- Joins the upright stem of a floor lamp to its level arm; in full view. Datum: its underside, on the stem's axis.
- Stem: a 12 mm shoulder at the datum and a 1/8 IP thread 13 mm long above it.
- Arm hub: crosses level, 42 mm above the datum. Its round seat is 14.95 mm across and 11.5 long, beside a flange of 21 mm. A screwed cap with a 20.5 mm skirt closes from the other side and must clamp on the knuckle, not on the hub.
- Neither joint may work loose as the head is swung.
- A flat cord, 6.5 x 3.7 mm, passes up from the stem into the hub.
- At the lowest setting the underside lands on a collar 29 mm across.
- Loads: 50 N straight down; 12.9 N m in the arm's plane when the lamp is carried by its shade.
- 3,000 a year.

A solid post turned from C360 brass is stiff and simple: a 24 mm foot, a 22 mm waist and a ball top of 24 mm. Two flats are then milled 12 mm apart, 0.5 mm more than the hub's seat, so the cap clamps on the knuckle. They cut the ball to faces 20.8 mm across, which the 21 mm flange just covers. Below, they run out into the foot on a 6 mm radius.

The cross bore is 15 mm and leaves 4.5 mm of metal above it at the middle and 2.9 mm at the flats. From below, a 1/8 IP thread runs to 14.5 mm, with a clear mouth so that the stem's shoulder seats. A 7 mm bore carries the cord on up to the hub.

Two M3 holes at the back, 6 and 42 mm up, take set screws against stem and hub. The thinnest wall is 0.95 mm, where the flats pass the top of the thread; the section there still sees only about 30 MPa.

The part in CadQuery (millimetres):

```python
"""Knuckle."""

import math
import cadquery as cq

IP_D = 10.1
IP_DRILL = 9.2
IP_CLEAR = 10.5
STUB_L, RUN_OUT = 13, 2  # the stem's threaded end, and the length that a thread runs out in
TAP_L, DRILL_L = STUB_L + 1.5, STUB_L + 4.5  # the hole that takes it: depths of thread and drill
CORD_BORE = 7
EDGE = 0.4  # broken edges
KNUCKLE_D, KNUCKLE_T, KNUCKLE_FOOT, KNUCKLE_AXIS, WAIST_D = 24, 12, 6, 42, 22
FOOT_TOP, WAIST_Z = 4, 12
FLARE_R = (KNUCKLE_D - KNUCKLE_T) / 2
WAIST_TOP = KNUCKLE_AXIS - math.sqrt(KNUCKLE_D**2 - WAIST_D**2) / 2
SET_D = 3
SET_Z = 6
HUB_D = 15


r, waist = KNUCKLE_D / 2, WAIST_D / 2
knuckle = (  # foot, waist and ball top
    cq.Workplane("XZ")
    .moveTo(0, KNUCKLE_AXIS + r)
    .threePointArc((r, KNUCKLE_AXIS), (waist, WAIST_TOP))
    .lineTo(waist, WAIST_Z)
    .tangentArcPoint((r, FOOT_TOP), relative=False)
    .lineTo(r, EDGE)
    .lineTo(r - EDGE, 0)
    .lineTo(0, 0)
    .close()
    .revolve(360, (0, 0, 0), (0, 1, 0))
)

flat = (  # two flats that flare out into the foot
    cq.Workplane("XY")
    .box(KNUCKLE_D, 2 * KNUCKLE_D, 2 * KNUCKLE_AXIS, centered=(False, True, False))
    .edges("|Y")
    .fillet(FLARE_R)
    .translate((KNUCKLE_T / 2, 0, KNUCKLE_FOOT))
)
knuckle = knuckle.cut(flat).cut(flat.mirror("YZ"))

# a counterbored 1/8 IP hole from the foot, and the cord's way up to the hub
for d, depth in (
    (IP_DRILL, DRILL_L),
    (IP_D, TAP_L),
    (IP_CLEAR, RUN_OUT),
    (CORD_BORE, KNUCKLE_AXIS),
):
    knuckle = knuckle.cut(cq.Workplane("XY").circle(d / 2).extrude(depth))

hub_bore = (
    cq.Workplane("YZ", origin=(0, 0, KNUCKLE_AXIS))
    .circle(HUB_D / 2)
    .extrude(r, both=True)
)
set_holes = (
    cq.Workplane("XZ")
    .pushPoints([(0, SET_Z), (0, KNUCKLE_AXIS)])
    .circle(SET_D / 2)
    .extrude(-KNUCKLE_D)
)

result = knuckle.cut(hub_bore).cut(set_holes)
```
